This is the contact cap at the signalling end of a cylindrical fuse link. Spring clips grip it and feed in 100 A; it stays there for years.

Take the plane on which its floor rests as zero. There it clamps a disc 20 mm across and, in the centre, a metal flange 8 mm across. The cap may stand at most 0.55 above that plane. It is pressed over a copper cylinder, 21.25 across, which is straight from 1.5 to 11.7 below the plane. The skirt must end by 15.7 below. Once fitted, it must measure 22.1 to 22.3 across and 15.2 to 16.2 long.

A pin 4.0 across slides out along the axis. Its 5.4 collar must be caught by the cap, at about 0.05 J.

A fault can push the cap off with 660 N. Quantity: 100,000 a year.

A thin round cup in this quantity is a drawn part. Brass C260 draws well, and silver plating keeps the clip contact good over the years.

The wall is 0.5 throughout, as drawing wants. That puts the end face 0.5 above the clamping plane and gives 34 mm² of section round the skirt, about 3 A/mm². The bore is 21.15, so the cap is 0.1 tight on its cylinder, and friction has to resist the 660 N. It is drawn 22.15 across and grows to about 22.25 when pressed on, inside the clips' range. The length is 16.

The outer corner radius is 1, so the inner one is 0.5. The floor is then flat to 20.15 across, and the 20 mm disc lies flat.

The hole is 4.2, which gives the pin 0.2 play and leaves 0.6 all round to catch the collar. It is pierced from outside after drawing, which leaves the 0.1 rounded edge in the visible face.

The part in CadQuery (millimetres):

```python
"""Striker cap, mouth up: z = 0 is the outer end face, the brief's plane is z = CAP_T, and its "below" is +z."""

import cadquery as cq

CONTACT_D = 22.2
CAP_L = 16
CAP_T = 0.5
CAP_R = 1
CAP_TIGHT = 0.1  # on the copper cylinder, on the diameter
CAP_D = CONTACT_D - CAP_TIGHT / 2  # within 22.1 to 22.3 both loose and pressed on
PIN_D = 4
PLAY = 0.2  # on the diameter of loose fits
PIN_HOLE_D, PIN_HOLE_R = PIN_D + PLAY, 0.1


def make_plain_cap():
    return (
        cq.Workplane("XY")
        .circle(CAP_D / 2)
        .extrude(CAP_L)
        .faces("<Z")
        .edges()
        .fillet(CAP_R)
        .faces(">Z")
        .shell(-CAP_T)
    )


cap = (
    make_plain_cap()
    .faces("<Z")
    .workplane(origin=(0, 0, 0))
    .hole(PIN_HOLE_D)  # its inner edge stops the pin's collar
    .faces("<Z")
    .edges(cq.selectors.RadiusNthSelector(0))
    .fillet(PIN_HOLE_R)
)

result = cap
```
